Here's the half of a toy puppy's left leg that faces the body. It must turn with the shoulder pin. Origin: the shoulder axis at the plane where the two leg halves meet; x toward the body, y backward, z up.

The pin comes from the body along x. It is 7 mm round, with flats in front and behind, 5.8 mm apart, from x = 4.4 to its end at x = 0. The last 0.3 mm is a lead-in. The body's side is about 5 mm from the plane down to z = -9, and curves away below that.

The outer half's outline runs from z = 9 to the sole at -38.5: y = -8.2 to 8 at the axis, and -23.4 to -5 at z = -32.5. Its 1.8 mm pegs reach 2 mm across the plane at (y, z) = (-5.5, -17) and (-14, -32). The halves are glued together, and a 2 x 8 mm screw clamps the outer one's 1.9 mm web on the end of the pin, which is glass-filled nylon.

Loads are a 0.34 N m twist against the pin, and 70 N sideways at z = -32. The paw should show toes. Quantity: 100,000 a year.

The twist sets the socket. Its hole follows the pin with 0.05 mm a side, flats included, and holds it over about 3.8 mm, behind the pin's lead-in. Each flat bears on half of its 3.9 mm width, so 340 N mm makes about 130 N on 7.4 mm², or 18 MPa on average. ABS carries that.

A boss 9.8 mm across surrounds the hole, and a cross of 1.2 mm ribs ties it to the walls. The sideways pull at the paw, 2240 N mm, then goes from shell to pin without bending one thin wall. But ABS, at its 40 MPa or so, can't carry it. Between its flats the pin is 5.8 mm wide, and 3.8 mm of it carries about 560 N mm in the hole. The outer half's web, pressed on one half of the pin's end, adds 760 N mm at most. That makes 1320 N mm, so the leg as drawn misses this load. Both halves must be moulded in polycarbonate with 20% glass, which bears about 90 MPa. The hole then carries about 1260 N mm. The other 980 N mm bears on the pin's end, about 2.4 mm from the screw's axis, and with the pull itself puts about 480 N on the screw. Its 4.5 mm of full thread then shears the nylon with 17 MPa, which holds. Hole, boss and ribs all lie along the pull of the mould.

The shell is 1.6 mm thick, injection moulded in white, so far in ABS. At the axis it is 4.3 mm deep, which clears the body; at the paw it widens to 7.1 mm. Two 2.0 mm holes with flared mouths receive the pegs, so the halves find each other while the glue is wet. One slide forms the shallow toe groove.

The part in FreeCAD (millimetres):

```python
"""Left leg inside."""

import math
import FreeCAD as App
import Part
from FreeCAD import Vector

WALL = 1.6
DRAFT, ROUND_DRAFT = 0.5, 1  # degrees, on ribs and the pin's hole, and on bosses and peg holes
PLAY = 0.1  # a side, between mouldings
RIB = 1.0
LEAD = 0.3  # lead-in of the peg holes
FAR = 45  # sizes the box that keeps one half of the leg
LEG_X = 22.2
PIN_D = 7
PIN_FLATS = 5.8
PIN_KEY_X = 17.8
LEG_FULLNESS = 2.2
LEG_SIDE = ((9, 0.5), (7, -4.9, 5.7), (0, -8.2, 8), (-9, -9.5, 4.6), (-17, -11.6, 0.7), (-23, -15.3, -2.4), (-28, -20.8, -4.2),
            (-32.5, -23.4, -5), (-36.6, -21.2, -7.3), (-38.55, -14.2))  # z, front, back
LEG_INNER = (3, 4.3, 4.6, 4.9, 5.4, 6.5, 7.1, 5)
LEG_PEGS, LEG_PEG_D = ((-5.5, -17), (-14, -32)), 1.8
LEG_SOCKET_D, LEG_RIB_T, LEG_RIB_L = 9.8, 1.2, 12  # the pin's socket, and the ribs that tie it to the walls
TOE_X, TOE_R, TOE_LINE = 2.2, 1.2, ((-21.3, -28.1), (-23.3, -30.8), (-23.5, -33.7))  # round grooves, 0.6 deep; y and z of the middle of their rounding


def slope(degrees):
    return math.tan(math.radians(degrees))


def traced(points):
    curve = Part.BSplineCurve()
    curve.interpolate(Points=[Vector(y, z, 0) for y, z in points], PeriodicFlag=True)
    edge = curve.toShape()
    params = [edge.getParameterByLength(edge.Length * k / 360) for k in range(360)]
    return [(edge.valueAt(u), edge.tangentAt(u)) for u in params]


def inset_ring(points, inset):
    """Points of the smooth closed outline through points (anticlockwise), set in by inset."""
    return [p + Vector(-t.y, t.x, 0) * inset for p, t in traced(points)]


def side_view(rows):
    top, *middle, bottom = rows
    return ((top[1], top[0]), *((r[1], r[0]) for r in middle), (bottom[1], bottom[0]), *((r[2], r[0]) for r in middle[::-1]))


def front_view(rows):
    top, *middle, bottom = rows
    return ((0, top[0]), *((-r[3], r[0]) for r in middle), (0, bottom[0]), *((r[3], r[0]) for r in middle[::-1]))


def spans(ring, count):
    """Height, left and right edge of an outline, at levels that crowd toward its top and bottom."""
    low, high = min(p.y for p in ring), max(p.y for p in ring)
    for k in range(count):
        z = (high + low) / 2 + (high - low) / 2 * math.cos(math.radians(4 + 172 * k / (count - 1)))
        edges = [a.x + (b.x - a.x) * (z - a.y) / (b.y - a.y) for a, b in zip(ring, ring[1:] + ring[:1]) if (a.y < z) != (b.y < z)]
        yield z, min(edges), max(edges)


def skin(rows, fullness, inset=0, seam=180, count=19):
    """A smooth closed body, lofted through rows (z, front, back, half width) between a top and a bottom point (z, y).
    fullness: 2 gives elliptic sections, more gives squarer ones. seam: the angle at which the surface closes on itself."""
    turns = [math.radians(seam + 9 + 18 * k) for k in range(20)]
    unit = [Vector(math.cos(t), math.sin(t), 0) * (abs(math.cos(t)) ** fullness + abs(math.sin(t)) ** fullness) ** (-1 / fullness) for t in turns]
    sections = []
    for (z, front, back), (_, _, half) in zip(spans(inset_ring(side_view(rows), inset), count), spans(inset_ring(front_view(rows), inset), count)):
        points = [Vector(half * u.x, (front + back) / 2 + (back - front) / 2 * u.y, z) for u in unit]
        curve = Part.BSplineCurve()
        curve.interpolate(Points=points, PeriodicFlag=True, Parameters=[float(k) for k in range(21)])
        sections.append(Part.Wire([curve.toShape()]))
    return Part.makeLoft(sections, True, False, False, 8)


def post(at, x0, x1, d, draft=ROUND_DRAFT):
    """A round boss or hole along x at (y, z): d across at x0, widening toward x1."""
    length = x1 - x0
    return Part.makeCone(d / 2, d / 2 + length * slope(draft), length, Vector(x0, *at), Vector(1, 0, 0))


def mouth(at, x, d):
    """The lead-in of a hole that opens at x."""
    return post(at, x - LEAD, x + 1.5 * LEAD, d + 4 * LEAD, -45)


def rib(y0, y1, z0, z1, x, length=22):
    """A drafted rib that rises from a shell's side wall to x."""
    wide, high, more = y1 - y0, z1 - z0, length * slope(DRAFT)
    wedge = Part.makeWedge(0, 0, 0, -more, -more, wide, length, high, high + more, wide + more)
    wedge.Placement = App.Placement(Vector(x, y1, z0), App.Rotation(Vector(0, 0, 1), -90))
    return wedge


RIGHT_OF_SEAM = Part.makeBox(FAR, 4 * FAR, 4 * FAR, Vector(0, -2 * FAR, -2 * FAR))


def leg_rows(widths):
    return (LEG_SIDE[0], *((*row, width) for row, width in zip(LEG_SIDE[1:-1], widths)), LEG_SIDE[-1])


def leg_skin(widths, inset=0):
    return skin(leg_rows(widths), LEG_FULLNESS, inset, count=25)


def facing(at, way):
    """The placement at a point that turns z to way and keeps x."""
    x_dir = Vector(1, 0, 0)
    return App.Placement(at, App.Rotation(x_dir, way.cross(x_dir), way))


def toe_groove():
    """The round-ended groove between two toes."""
    line = Part.Arc(*(Vector(TOE_X, y, z) for y, z in TOE_LINE)).toShape()
    circle = line.Curve
    first, last = line.FirstParameter, line.LastParameter
    disc = Part.Face(Part.Wire([Part.makeCircle(TOE_R)]))
    disc.Placement = facing(line.valueAt(first), line.tangentAt(first))
    groove = disc.revolve(circle.Center, circle.Axis, math.degrees(last - first))
    ends = []
    for u, way in ((first, -1), (last, 1)):
        end = Part.makeSphere(TOE_R, Vector(0, 0, 0), Vector(0, 0, 1), 0, 90, 360)
        end.Placement = facing(line.valueAt(u), line.tangentAt(u) * way)
        ends.append(end)
    return groove.multiFuse(ends)


def leg_shell(widths):
    """A hollow half of a leg to the right of its seam, with the groove between two toes."""
    shell = leg_skin(widths).common(RIGHT_OF_SEAM)
    return shell.cut(leg_skin(widths, WALL)).cut(toe_groove())


def pin_key(grow, x):
    """The outline at x of the end of the shoulder pin, with a flat in front and one behind."""
    r, y = PIN_D / 2 + grow, PIN_FLATS / 2 + grow
    z = math.sqrt(r ** 2 - y ** 2)
    a, b, c, d = Vector(x, y, z), Vector(x, -y, z), Vector(x, -y, -z), Vector(x, y, -z)
    return Part.Wire([
        Part.Arc(a, Vector(x, 0, r), b).toShape(),
        Part.LineSegment(b, c).toShape(),
        Part.Arc(c, Vector(x, 0, -r), d).toShape(),
        Part.LineSegment(d, a).toShape(),
    ])


def leg_socket(widths):
    """The boss round the shoulder pin, and the ribs that tie it to the leg's walls."""
    thin, long = (-LEG_RIB_T / 2, LEG_RIB_T / 2), (-LEG_RIB_L, LEG_RIB_L)
    features = post((0, 0), 0, 10, LEG_SOCKET_D), rib(*thin, *long, 0), rib(*long, *thin, 0)
    core = leg_skin(widths, WALL / 2)
    return [feature.common(core) for feature in features]


def leg_inside():
    """The half next to the torso, drawn to the right of its seam."""
    half = leg_shell(LEG_INNER).multiFuse(leg_socket(LEG_INNER)).removeSplitter()

    core = leg_skin(LEG_INNER, WALL / 2)
    sockets = []
    for at in LEG_PEGS:
        socket = post(at, 0, 10, LEG_PEG_D + 2 * RIB)
        socket = socket.cut(post(at, 0, 10, LEG_PEG_D + 2 * PLAY, -ROUND_DRAFT))
        socket = socket.cut(mouth(at, 0, LEG_PEG_D + 2 * PLAY))
        sockets.append(socket.common(core))
    half = half.multiFuse(sockets).removeSplitter()

    depth = LEG_X - PIN_KEY_X
    hole = Part.makeLoft([pin_key(PLAY / 2, depth), pin_key(PLAY / 2 - depth * slope(DRAFT), 0)], True)
    return half.cut(hole).removeSplitter()


result = leg_inside()
Part.show(result)
```
